A carbon propeller is clamped on a drone's motor by four screws. This part lies between their heads and the propeller.

- Propeller hub: 30 mm across, 10 mm thick, flat on top, with a 10 mm centre hole. The motor's shaft ends 2 mm below its top face.
- Screws: four M3 x 20 button heads, 5.7 mm across, on a 20 mm circle. The motor's threads are 7.5 mm deep, from the hub's underside.
- Peak load: 69 N of lift and 2.4 N m of torque, at 3600 rpm.
- It turns with the rotor, in rain and dust, and must run true.
- Six per aircraft, 600 a year, plus spares for a rental fleet.

Screw heads alone would press on about 70 mm² of carbon. To carry 2.4 N m by friction at the 10 mm bolt radius, with a coefficient of 0.2, the joint needs 1200 N of clamping, or 17 MPa under the heads. A disc 28 mm across spreads it over about 500 mm² and brings that down to 2.4 MPa.

The disc is 3 mm thick. With 10 mm of hub that leaves 7 mm of each screw in the motor's 7.5 mm of thread. The heads reach 12.9 mm from the centre and still sit on the flat, inside the 0.8 mm edge chamfer.

Turning from 6061 bar makes it round about its axis, so it adds little imbalance. The four 3.4 mm holes are drilled in a jig. There is a 4 mm hole in the centre. The surface is tumbled, then clear anodised 15 µm thick and sealed. Left bright, it would fall short in rain: water also enters by the centre hole, and bare aluminium corrodes where it touches wet carbon. The anodising keeps the two apart. It adds less than 0.01 mm to each face, so the screws' reach and their holes need no allowance. A cap whose anodising the screw heads have worn through is replaced from the spares.

The model, in FreeCAD:

```python
"""Propeller cap, of 6061: drilled, tumbled, then clear anodised 0.015 mm thick and sealed, against corrosion on wet carbon."""

import math

import FreeCAD as App
import Part
from FreeCAD import Vector

CLEAR = {2: 2.4, 2.5: 2.9, 3: 3.4, 4: 4.5}  # clearance holes
PROP_HUB_D = 28  # the cap's diameter; the propeller's own hub is 30 across
PROP_BOLTS = 20
PROP_CAP_T = 3
PROP_CAP = [(2, 0), (PROP_HUB_D / 2, 0), (PROP_HUB_D / 2, PROP_CAP_T - 0.8), (PROP_HUB_D / 2 - 0.8, PROP_CAP_T), (2.8, PROP_CAP_T), (2, PROP_CAP_T - 0.8)]


def half_section(profile):
    """A turned piece's half section, from (radius, z) points."""
    points = [Vector(r, 0, z) for r, z in profile]
    return Part.Face(Part.makePolygon(points + points[:1]))


cap = half_section(PROP_CAP).revolve(Vector(0, 0, 0), Vector(0, 0, 1), 360)
holes = []
for i in range(4):
    angle = math.radians(45 + 90 * i)
    base = Vector(PROP_BOLTS / 2 * math.cos(angle), PROP_BOLTS / 2 * math.sin(angle), -1)
    holes.append(Part.makeCylinder(CLEAR[3] / 2, PROP_CAP_T + 2, base))
cap = cap.cut(holes)

result = cap
Part.show(result)
```
